In a robot hand, the two cords that drive a finger's middle joint must first get past its knuckle. They need a small wheel on the knuckle's own hinge pin.

Needs:
- It turns freely on a hardened 3 mm pin, without oil.
- Axial room: 3.3 mm, between the link's cheek and the hub of a pulley.
- Cords: 0.7 mm braid. One passes behind the pin. The other passes in front and takes a full turn, so that it can't lift off. They must not ride on each other.
- The knuckle bends 87 degrees. Bending it winds cord on the wheel, which the middle joint's motor must make up, so that length should be small.
- A stalled motor leaves 152 N in a cord.
- The holes that lead the cords to the wheel will be placed to suit it.

A hand has five such places, and 200 hands are built a year.

The cord that the motor must make up grows with the radius, so the wheel is as small as the pin allows. With 3 mm to the cord's middle, 87 degrees wind 4.6 mm. The bore is 3.05, and 1.1 mm of wall remains under the groove.

The full turn needs two lanes and the other cord a third: 3 x 0.7 = 2.1 mm. The groove is 2.2 mm wide. Two flanges of 0.5 mm bring the wheel to 3.2 mm, which leaves 0.1 mm of axial play. They stand 0.6 mm above the cord's middle and keep it in.

With the knuckle fully bent, a stalled cord presses the wheel on its pin with 2 x 152 x sin 43.5° = 209 N. Over 3 x 3.2 mm that is 22 MPa, at slow and short movements. Brass bears this on a hardened pin and runs dry. It also turns cleanly, so the whole wheel comes off the bar in one chucking.

The part in FreeCAD (millimetres):

```python
"""Knuckle idler."""

import FreeCAD as App
import Part
from FreeCAD import Vector

CORD_D = 0.7
FLANGE_T, FLANGE_H = 0.5, 0.6  # of all pulleys; the height is above the cord's middle
IDLER_R, IDLER_W = 3, 3.2
LARGE_PIN = 3
RUNNING = 0.05


def turned(points):
    """The half section (radius, z) of a round piece."""
    corners = [Vector(r, 0, z) for r, z in points]
    return Part.Face(Part.makePolygon(corners + corners[:1]))


def wheel(r, width, bore):
    """The half section of a flanged cord wheel."""
    inside, root, rim = bore / 2, r - CORD_D / 2, r + FLANGE_H
    return turned([(inside, 0), (rim, 0), (rim, FLANGE_T), (root, FLANGE_T), (root, width - FLANGE_T), (rim, width - FLANGE_T), (rim, width), (inside, width)])


idler = wheel(IDLER_R, IDLER_W, LARGE_PIN + RUNNING).revolve(Vector(0, 0, 0), Vector(0, 0, 1), 360)

result = idler
Part.show(result)
```
